- Connects a small air cylinder's piston with the fork that works a clamp linkage.
- Heights in the locked position, from the clamp's base: top of the piston 58.65 mm, underside of the fork 102.15.
- Piston, aluminium: M4 thread, 8.7 mm deep.
- Fork, steel: M4 thread, 6.2 mm deep, and a moving link right behind it.
- Both threads have mouths chamfered by only 0.1 mm, and are tightened to 1 Nm against the rod, with threadlocker.
- Between them the rod slides in a 6 mm brass bearing, 12.3 long, and a 6 mm polyurethane seal with wiper.
- 121 N push and 104 N pull at 6 bar; 25 mm/s over 25.4 mm.
- Clean, oil-free air inside, metal dust outside, one million cycles. 1,500 a year.

The two heights set the length between shoulders: 43.5 mm. Air forces are small, so seal wear and tight threads decide the rest.

42CrMo4 is turned and threaded in a collet, ground centreless to 5.95 mm, and given 0.01 mm of hard chrome against dust and dry running. It then has 0.03 mm of play in its bearing. The threads are masked.

The M4 ends are 7.5 mm long for the piston and 6 mm for the fork, 0.2 mm less than its thread, so the end can't reach the link. Reliefs of 2.9 x 1.2 mm let both parts seat on the shoulders. These have edge breaks of only 0.1 mm, which leaves 12 mm² to bear. At 1 Nm the thread pulls with about 1,250 N, so some 100 MPa on the shoulder, ten times the air's load.

The part in build123d (millimetres):

```python
"""Piston rod, fork end up. z = 0 is its lower shoulder, on top of the piston: 58.65 mm above the clamp's base when locked."""

from build123d import *

rod_d = 5.95
rod_l = 43.5
rod_thread_d = 4
fork_end_l, piston_end_l = 6, 7.5
relief_d, relief_w = 2.9, 1.2
shoulder_break = 0.1  # on the rod's shoulders; with as much at the mouths of the piston's and the fork's threads, 12 mm2 is left to bear
ON_BASE = (Align.CENTER, Align.CENTER, Align.MIN)


def groove_section(groove, reach_d):
    """Half section of a turned groove, from its root to the diameter reach_d."""
    root_d, start, width = groove
    with BuildSketch(Plane.XZ) as section:
        with Locations(((root_d + reach_d) / 4, start + width / 2)):
            Rectangle(abs(reach_d - root_d) / 2, width)
    return section.sketch


def rim(part, d, z):
    """The circular edge of diameter d at height z."""
    circles = part.edges().filter_by(GeomType.CIRCLE)
    return [e for e in circles if abs(e.radius - d / 2) < 1e-4 and abs(e.arc_center.Z - z) < 1e-4]


with BuildPart() as rod:
    Cylinder(rod_d / 2, rod_l, align=ON_BASE)
    with Locations((0, 0, -piston_end_l)):
        Cylinder(rod_thread_d / 2, piston_end_l + rod_l + fork_end_l, align=ON_BASE)
    chamfer(rim(rod, rod_d, 0) + rim(rod, rod_d, rod_l), shoulder_break)
    chamfer(rim(rod, rod_thread_d, -piston_end_l) + rim(rod, rod_thread_d, rod_l + fork_end_l), (rod_thread_d - relief_d) / 2)
    for start in (-relief_w, rod_l):
        revolve(groove_section((relief_d, start, relief_w), rod_thread_d), Axis.Z, mode=Mode.SUBTRACT)

result = rod.part
```
